- Holds two plain bushes that guide one vertical post of a lifting deck. Datum: the milled seat on which it stands.
- Bushes: 48 mm seat, 26 mm deep from each end; flanges 56 x 4 mm stay outside.
- The lowered deck lands on the upper flange, 140 mm above the seat. The post's head strikes the lower one, 20 mm below. Either blow may reach 12.5 kN.
- The seat has a 63 mm hole and four M8 threads at (±28, ±28).
- The post, 39.8 mm in diameter, brings up to 0.7 kN of side force. Its place varies by up to 1 mm from robot to robot, and the part must follow it.
- Grease for life between the bushes.
- 320 a year.

The two stops fix the length: 140 and 20 mm, less a 4 mm bush flange each, give 136 mm above the seat and 16 mm below. The bushes thus stand as far apart as the stops allow, which keeps side forces on them low.

Everything round is turned from hollow bar. The 48 mm bore goes right through in one chucking, so both bushes line up. The space between them holds the grease. A 60 mm body leaves a 6 mm wall, and clears the seat's 63 mm hole by 1.5 mm all round.

The flange is 96 x 12 mm. Its four holes are 10 mm for M8 screws, so the part can shift 1 mm each way until its post has placed it. The 13 mm screw heads lie between body and flange edge. The steel is S355, blackened.

CAD program (FreeCAD, mm):

```python
"""Guide housing. It floats 1 each way on its screws until its post has placed it. The room between its bushes is packed with grease."""

import FreeCAD as App
import Part
from FreeCAD import Vector

PALLET_TOP = 435
RAIL = (70, 90, 4, 6)  # tube: width, height, wall, corner radius
STROKE = 65
OVERRUN = 2  # from each end of the stroke to the hard stop
JACK_Z = 120
BUSH_OD = 48
BUSH_FLANGE = (56, 4)
DECK = (1300, 300, 12)
DECK_PAD_T = 6
DECK_Z = PALLET_TOP - RAIL[1] - DECK_PAD_T - DECK[2]  # underside, raised
GUIDE_FOOT_HOLE = 10
GUIDE_OD = 60
GUIDE_FLANGE = (96, 12)
GUIDE_SPIGOT = 16
GUIDE_FEET = [(x, y) for x in (-28, 28) for y in (-28, 28)]
GUIDE_TOP = DECK_Z - STROKE - OVERRUN - BUSH_FLANGE[1] - JACK_Z


def holes(z, points, d, depth):
    return [Part.makeCylinder(d / 2, depth, Vector(x, y, z - depth)) for x, y in points]


def half_section(points):
    """A turned outline from (diameter, z) corners."""
    corners = [Vector(d / 2, 0, z) for d, z in points]
    return Part.Face(Part.makePolygon(corners + corners[:1]))


GUIDE_OUTLINE = [(GUIDE_OD - 2, -GUIDE_SPIGOT), (GUIDE_OD, 1 - GUIDE_SPIGOT), (GUIDE_OD, 0), (GUIDE_FLANGE[0], 0), GUIDE_FLANGE, (GUIDE_OD, GUIDE_FLANGE[1]), (GUIDE_OD, GUIDE_TOP - 1), (GUIDE_OD - 2, GUIDE_TOP)]
GUIDE_INSIDE = [(BUSH_OD + 1, GUIDE_TOP), (BUSH_OD, GUIDE_TOP - 0.5), (BUSH_OD, 0.5 - GUIDE_SPIGOT), (BUSH_OD + 1, -GUIDE_SPIGOT)]

housing = half_section(GUIDE_OUTLINE + GUIDE_INSIDE).revolve(Vector(0, 0, 0), Vector(0, 0, 1), 360)
housing = housing.cut(holes(GUIDE_FLANGE[1], GUIDE_FEET, GUIDE_FOOT_HOLE, GUIDE_FLANGE[1]))

result = housing
Part.show(result)
```
